This plate carries the left end of a seeder's gantry. Datum: front lower corner of its inner face; (y back, z up), in mm.

- Rail below: centre 17 outboard, M8 at y 60 and 240.
- Swing-bearing housing: 24 spigot at (220, 140), M3 screws 15.5 above and below.
- Air bars: M5 at (15, 212) and (235, 212). Their support cleats: M4 at z 193, 8 either side of those.
- Tie bar: M5 at (240, 101).
- Dibbler's cross plate: M4 at (262.5, 87) and (262.5, 147); 110 N upward.
- Drop-bar bracket, inside: M4 at (91, 49) and (109, 49).
- Trough hanger, inside: M4 at (157, 75) and (189, 75), set 2 down to 1 up from outside.
- The trough slides out leftward through y 129 to 197, z 0 to 46.
- Screw heads for bars and plates flush outside.
- Wet substrate; 120 a year.

Nearly everything here is a hole in one plane, so I laser-cut the plate from 304 stainless and fold one 37 mm foot outward onto the rail. It is 273 mm long and 227 mm high.

The flush screws set the thickness. An M5 countersink is 2.95 mm deep, which would leave a knife edge in 3 mm sheet. In 4 mm about 1 mm of straight hole remains. That thickness also gives an M4 thread nearly six turns, so bearing housing and drop-bar bracket screw straight into the plate.

The trough hanger gets two upright slots, 4.5 mm wide, with 3 mm of travel. The trough's window runs from y 122 to 207 and up to z 56. It is cut through the foot as well, because the trough leaves at rail height. The two feet that remain, 122 and 66 mm long, each keep one M8 hole.

The part in CadQuery (millimetres):

```python
"""Left side plate."""

import cadquery as cq

WIDTH = 460
PROFILE = 40
SIDE = (WIDTH - PROFILE) / 2  # middle of the side frames
OUTSIDE = WIDTH / 2
RAIL_TOP = 760
PLATE_X, PLATE_T, GANTRY_Y, GANTRY_LENGTH, GANTRY_TOP = 193, 4, 705, 273, 987
GANTRY_FEET_Y = (765, 945)
MANIFOLD = 30
MANIFOLD_Y = (720, 940)
MANIFOLD_Z = GANTRY_TOP - 15
CLEAT, CLEAT_SCREWS = (10, 30, 8), 16
CLEAT_Z = GANTRY_TOP - MANIFOLD - CLEAT[2] / 2
TIE_AT = (945, 861)
CROSS_PLATE, CROSS_PLATE_Z, CROSS_PLATE_SCREWS = (8, 90), 877, 60
CELL = 26
PIVOT_Y = 925
PIVOT_Z = 900
DROP_Y = 815
HOUSING_SPIGOT = 24
HOUSING_SCREWS = 31
EAR_SCREWS_Y = (796, 814)
ANGLE_SCREW_Z = 809
TROUGH_SETTING = (-2, 1)  # down and up, for seed of 0.7 to 4
WINDOW_Y, WINDOW_TOP = (827, 912), 816  # in the left side plate
GUSSET_SCREWS = [(862, 835), (894, 835)]
DIBBLE_Y = DROP_Y + 7 * CELL
TWIN = (62, 21, 78)
CARRIAGE = (140, CROSS_PLATE[1], 15)
CARRIAGE_Y = DIBBLE_Y - TWIN[1] / 2 - CARRIAGE[2]
CROSS_PLATE_AT = (CARRIAGE_Y - CROSS_PLATE[0] / 2, CROSS_PLATE_Z)
CLEARANCE = {4: 4.5, 5: 5.5, 8: 9}
SINK = {4: 9.2, 5: 11.4}  # for ISO 10642 heads

CLEAT_SCREWS_AT = [(y + end * CLEAT_SCREWS / 2, CLEAT_Z) for y in MANIFOLD_Y for end in (-1, 1)]
CROSS_PLATE_SCREWS_AT = [(CROSS_PLATE_AT[0], CROSS_PLATE_AT[1] + end * CROSS_PLATE_SCREWS / 2) for end in (-1, 1)]
HOUSING_SCREWS_AT = [(PIVOT_Y, PIVOT_Z + end * HOUSING_SCREWS / 2) for end in (-1, 1)]
ANGLE_SCREWS_AT = [(y, ANGLE_SCREW_Z) for y in EAR_SCREWS_Y]


def outer(places):
    """The plate's origin is the front lower corner of its inner face."""
    return [(z - RAIL_TOP, y - GANTRY_Y) for y, z in places]


foot = OUTSIDE - PLATE_X
height = GANTRY_TOP - RAIL_TOP

# sheet bent to an inner radius of one thickness
plate = (
    cq.Workplane("XZ")
    .moveTo(-foot, 0)
    .lineTo(-2 * PLATE_T, 0)
    .tangentArcPoint((0, 2 * PLATE_T), relative=False)
    .lineTo(0, height)
    .lineTo(-PLATE_T, height)
    .lineTo(-PLATE_T, 2 * PLATE_T)
    .tangentArcPoint((-2 * PLATE_T, PLATE_T), relative=False)
    .lineTo(-foot, PLATE_T)
    .close()
    .extrude(-GANTRY_LENGTH)
    .edges("|X and >Z")
    .fillet(3)
)

# the housing's spigot and the gusset's slots
plate = (
    plate.copyWorkplane(cq.Workplane("YZ"))
    .moveTo(PIVOT_Y - GANTRY_Y, PIVOT_Z - RAIL_TOP)
    .circle(HOUSING_SPIGOT / 2 + 0.15)
    .cutBlind(-PLATE_T)
    .pushPoints([(y - GANTRY_Y, z - RAIL_TOP + sum(TROUGH_SETTING) / 2) for y, z in GUSSET_SCREWS])
    .slot2D(TROUGH_SETTING[1] - TROUGH_SETTING[0] + CLEARANCE[4], CLEARANCE[4], 90)  # the trough's height is set from outside
    .cutBlind(-PLATE_T)
)

# the trough's window
window = (
    cq.Workplane("YZ")
    .center(sum(WINDOW_Y) / 2 - GANTRY_Y, 0)
    .rect(WINDOW_Y[1] - WINDOW_Y[0], 2 * (WINDOW_TOP - RAIL_TOP))
    .extrude(PLATE_X - OUTSIDE)
    .edges("|X")
    .fillet(8)
)
plate = plate.cut(window)

# screw holes, from the outer face
plate = (
    plate.copyWorkplane(cq.Workplane("ZY", origin=(-PLATE_T, 0, 0)))
    .pushPoints(outer([*((y, MANIFOLD_Z) for y in MANIFOLD_Y), TIE_AT]))
    .cskHole(CLEARANCE[5], SINK[5], 90)
    .pushPoints(outer(CROSS_PLATE_SCREWS_AT + CLEAT_SCREWS_AT))
    .cskHole(CLEARANCE[4], SINK[4], 90)
    .pushPoints(outer(HOUSING_SCREWS_AT))
    .hole(3)  # M3 thread
    .pushPoints(outer(ANGLE_SCREWS_AT))
    .hole(4)  # M4 thread
)

# screw holes in the foot
plate = (
    plate.copyWorkplane(cq.Workplane("XY", origin=(0, 0, PLATE_T)))
    .pushPoints([(PLATE_X - SIDE, y - GANTRY_Y) for y in GANTRY_FEET_Y])
    .hole(CLEARANCE[8])
)

result = plate
```
